A powered ankle needs a hard stop at 34 degrees toes-down, and the same piece should hold the limit switch that opens just before. Coordinates are from the ankle axis, x to the rear and z up, in mm.

It fixes to the flat side of a conduit bracket, which spans x 138 to 160 and z 135 to 155. That side has an M4 thread at (145, 145) and seats for 3 mm dowels at (145, 138.5) and (145, 151.5).

From below comes a crossbar. At 34 degrees its upper rear edge is at (146.5, 60.3) and must stop there, with up to 925 N behind it.

The switch body is 20 x 20 x 7, from x 131.5 to 151.5, with its underside at z 61.4. Its two M2 screws are at x 135 and 148, z 75.4. The crossbar must never strike the body. Make 40 a year for indoor use.

The stop force runs almost straight up the line from crossbar to bracket, so a flat post in compression does the job. I cut it from 4 mm 7075-T6 by laser. The post is 12 mm wide, and 925 N gives 19 MPa.

Buckling is the closer limit. With 75 mm free below the bracket, a 12 x 4 mm cantilever holds about 2,000 N, twice the load.

The lower end widens to 19.5 mm and is 21 mm high, which gives both M2 threads room. Its underside lies at z 60.3, 1.1 mm below the switch body, so the foot takes the blow and the body doesn't.

Two dowels carry that blow into the bracket, and the M4 screw only holds the plate against it. Their seats are reamed through both pieces together, so both pins fit tightly.

CAD program (CadQuery, mm):

```python
"""Switch stem. Carries the limit switch. Its foot is the toes-down stop, and leads the crossbar's push straight up to the conduit bracket.
Drawn flat, from the ankle axis: X to the rear, Y for the height z, and Z for the thickness."""

import math
import cadquery as cq

TOES_DOWN = 30
OVERRUN, SWITCH_LEAD = 4, 3  # past the toes-down end to the stop under the conduit bracket; the crossbar meets the limit switch so much before that stop
LEVER_DROOP = 4  # the levers that carry the crossbar fall to the rear by this much when the shoe stands flat
CLEAR = {1.6: 2, 2: 2.4, 2.5: 2.9, 3: 3.4, 4: 4.3, 5: 5.3, 6: 6.6, 8: 9, 10: 11}
ARM_TIP_TOP = 155
STEM_X, STEM_W, STEM_T, STEM_FOOT_H = 145, 12, 4, 21
STEM_SCREW_Z, STEM_DOWEL, STEM_DOWEL_SPAN = 145, (3, 10), 13  # the dowels take the stop's blow; reamed through stem and bracket together
STEM_DOWELS = [(STEM_X, STEM_SCREW_Z + k * STEM_DOWEL_SPAN / 2) for k in (-1, 1)]
LEVER_TOP = -36
LEVER_KEY = 2
CROSSBAR_X = 152
CROSSBAR_W = 10
CROSSBAR_H = 17
CROSSBAR_Z = LEVER_TOP - LEVER_KEY
ROPE_EYE_Z = CROSSBAR_Z + CROSSBAR_H
SWITCH_X, SWITCH_BODY, SWITCH_HOLES, SWITCH_HOLE_Z = 141.5, (20, 20, 7), 13, 14
PLUNGER_X = 1.3
PLUNGER_D = 3
PLUNGER_OUT = 12
FULL_LIFT, SWITCH_LIFT = (math.radians(TOES_DOWN + OVERRUN - LEVER_DROOP - lead) for lead in (0, SWITCH_LEAD))
PLUNGER_TIP = (ROPE_EYE_Z + PLUNGER_D / 2 + (SWITCH_X + PLUNGER_X) * math.sin(SWITCH_LIFT)) / math.cos(SWITCH_LIFT) - PLUNGER_D / 2
STEM_FOOT = (CROSSBAR_X + CROSSBAR_W / 2) * math.sin(FULL_LIFT) + ROPE_EYE_Z * math.cos(FULL_LIFT)
SWITCH_Z = PLUNGER_TIP + PLUNGER_OUT
SWITCH_SCREWS = [(SWITCH_X + k * SWITCH_HOLES / 2, SWITCH_Z + SWITCH_HOLE_Z) for k in (-1, 1)]

front, rear, toe, heel = STEM_X - STEM_W / 2, STEM_X + STEM_W / 2, SWITCH_X - SWITCH_BODY[0] / 2, STEM_FOOT + STEM_FOOT_H
stem = (
    cq.Workplane("XY")
    .polyline([(toe, STEM_FOOT), (rear, STEM_FOOT), (rear, ARM_TIP_TOP), (front, ARM_TIP_TOP), (front, heel + 3), (toe, heel)])
    .close()
    .extrude(STEM_T)
    .edges("|Z")
    .fillet(2)
    .faces(">Z")
    .workplane(origin=(0, 0, STEM_T))
    .pushPoints([(STEM_X, STEM_SCREW_Z)])
    .hole(CLEAR[4])
    .pushPoints(STEM_DOWELS)
    .hole(STEM_DOWEL[0])
    .pushPoints(SWITCH_SCREWS)
    .hole(2)
)

result = stem
```
